The engine's V-belts drive this shaft, which brings 40 N m at up to 1,800 rpm into a carrier's gearbox.

Positions from the gearbox's middle, the belt side positive:
- ball bearings, 20 mm bore and 14 mm wide, with their inner faces at -60 and +60 mm;
- a gear cluster, 53 mm long, that must slide 28 mm each way from the middle while it drives; its splined bore has module 1 and 23 teeth, and in low gear, with the cluster in the middle, its low pinion (40 mm pitch circle, 20° teeth) meshes from 14.5 to 26.5 mm;
- a seal sleeve pressed on from 74 to 90 mm;
- a pulley hub, 20 mm bore, from 90 to 146 mm, with a 6 × 6 × 45 key and an M8 end screw with washer that must clamp the hub.

The belts pull sideways with up to 1.5 kN at 115 mm. The cluster is shifted thousands of times a year. The shaft goes in from the side.

Sliding under load wears splines, so I choose 16MnCr5, case-hardened and ground. The shaft is turned, 218 mm long.

The spline fills the whole space between the bearings, 120 mm, because the cluster's ends reach 54.5 mm each way. It is 25 mm over the teeth, and its ends are the shoulders for the 20 mm bearings. The end that enters the gears first has a lead 0.25 mm deep and 1 mm long, which leaves a shoulder of 24.5 mm. A plain 1 mm chamfer would leave only 23 mm, and the bearing's own corner, up to 1.5 mm a side, can use up all of that.

At the belt-side bearing, 1.5 kN at 48 mm is 72 N m, and with the torque that makes about 100 MPa on 20 mm. The spline under the low pinion can see more. The teeth push there with 40 N m / 20 mm / cos 20° = 2.1 kN, 46.5 mm from the middle of one bearing and 87.5 mm from the other's, which is 65 N m. If the belts pull the opposite way, they add 47 N m: 112 N m in all, or about 140 MPa with the torque on the spline's 20.5 mm root. Even doubled for the notches between the teeth, that is 280 MPa, and 16MnCr5 stands about 400 MPa in rotating bending.

Beyond the seal sleeve the diameter drops to 19.97 mm, so the pulley slides on by hand. The key seat is 3.5 mm deep and starts at 94.5 mm, outside the sleeve, so oil can't creep along it under the seal. The shaft ends at 144 mm, 2 mm inside the hub, so the washer clamps the hub and not the shaft.

The model, in CadQuery:

```python
"""Input shaft."""

import math
import cadquery as cq

BEARINGS = {"6204": (20, 47, 14)}
SLIP = 0.02
BOX_SPLINE = (1, 23, 0)
BACKLASH = 0.14
SPLINE_LEAD = (0.25, 1)  # deep and long; it leaves the bearing a shoulder of 24.5
PRESSURE_ANGLE = 20


def pitch_r(gear):
    return gear[0] * gear[1] / 2


def tip_r(gear):
    return pitch_r(gear) + gear[0] * (1 + gear[2])


def root_r(gear):
    return pitch_r(gear) - gear[0] * (1.25 - gear[2])


def polar(r, angle):
    return r * math.cos(math.radians(angle)), r * math.sin(math.radians(angle))


KEY_W = 6
KEY_L = 45
KEY_Y = 117
KEY_SEAT = 3.5
SHAFT_D, _, SHAFT_BEARING_W = BEARINGS["6204"]
SPLINE_END = 60
PULLEY_NOSE_Y, PULLEY_SEAT_Y = 90, 146


def turned(*corners):
    """A round piece from half its section, as (radius, z)."""
    return cq.Workplane("XZ").polyline(corners).close().revolve(360, (0, 0, 0), (0, 1, 0))


def half_tooth(gear, r, backlash):
    """Half the angle that an involute tooth takes at radius r."""
    module, _, shift = gear
    pressure = math.radians(PRESSURE_ANGLE)
    here = math.acos(min(pitch_r(gear) * math.cos(pressure) / r, 1))
    thick = module * (math.pi / 2 + 2 * shift * math.tan(pressure)) - backlash
    return math.degrees(thick / (2 * pitch_r(gear)) + math.tan(pressure) - pressure - math.tan(here) + here)


def toothed(gear, z):
    """The outline of a shaft's spline at height z, with a tooth on +x."""
    root, tip, step = root_r(gear), tip_r(gear), 360 / gear[1]
    foot = pitch_r(gear) * math.cos(math.radians(PRESSURE_ANGLE))
    middle = 0.6 * foot + 0.4 * tip

    def flank(r, side, tooth):
        return polar(r, tooth * step + side * half_tooth(gear, r, BACKLASH))

    sketch = cq.Workplane("XY", origin=(0, 0, z)).moveTo(*flank(root, -1, 0))
    for i in range(gear[1]):
        sketch = (
            sketch.lineTo(*flank(foot, -1, i))
            .threePointArc(flank(middle, -1, i), flank(tip, -1, i))
            .threePointArc(polar(tip, i * step), flank(tip, 1, i))
            .threePointArc(flank(middle, 1, i), flank(foot, 1, i))
            .lineTo(*flank(root, 1, i))
            .threePointArc(polar(root, (i + 0.5) * step), flank(root, -1, i + 1))
        )
    return sketch.close()


def tip_lead(gear, z, way, depth, length):
    """The cut that tapers the teeth's tips toward their end at z, which faces along way * z."""
    r = tip_r(gear)
    return turned(
        (r - 1.5 * depth, z + way * 0.5 * length),
        (r + 0.5 * depth, z + way * 0.5 * length),
        (r + 0.5 * depth, z - way * 1.5 * length),
    )


def tapped_hole(d, depth, pitch):
    """A blind thread down from z = 0, with its core hole three pitches deeper."""
    core = (d - pitch) / 2
    return turned(
        (0, 0),
        (d / 2, 0),
        (d / 2, -depth),
        (core, -depth),
        (core, -depth - 3 * pitch),
        (0, -depth - 3 * pitch - core * 0.36),
    )


def splined_shaft(end):
    """A spline between two bearing seats, one of which runs on to z = end. The end that goes into the gears first has a shallow lead."""
    seat = (SHAFT_D + SLIP / 2) / 2
    stub = SPLINE_END + SHAFT_BEARING_W
    shaft = turned(
        (0, -stub + 2),  # the centre hole
        (1.15, -stub),
        (seat - 1, -stub),
        (seat, -stub + 1),
        (seat, PULLEY_NOSE_Y),
        (seat - SLIP, PULLEY_NOSE_Y + 1),
        (seat - SLIP, end - 1),
        (seat - SLIP - 1, end),
        (0, end),
    )
    spline = toothed(BOX_SPLINE, -SPLINE_END).extrude(2 * SPLINE_END)
    return shaft.union(spline).cut(tip_lead(BOX_SPLINE, -SPLINE_END, -1, *SPLINE_LEAD))


keyway = (
    cq.Workplane("YZ", origin=(SHAFT_D / 2 - KEY_SEAT, 0, KEY_Y))
    .slot2D(KEY_L, KEY_W, 90)
    .extrude(KEY_W)
)

result = (
    splined_shaft(PULLEY_SEAT_Y - 2)
    .cut(keyway)
    .cut(tapped_hole(8, 19, 1.25).translate((0, 0, PULLEY_SEAT_Y - 2)))
)
```
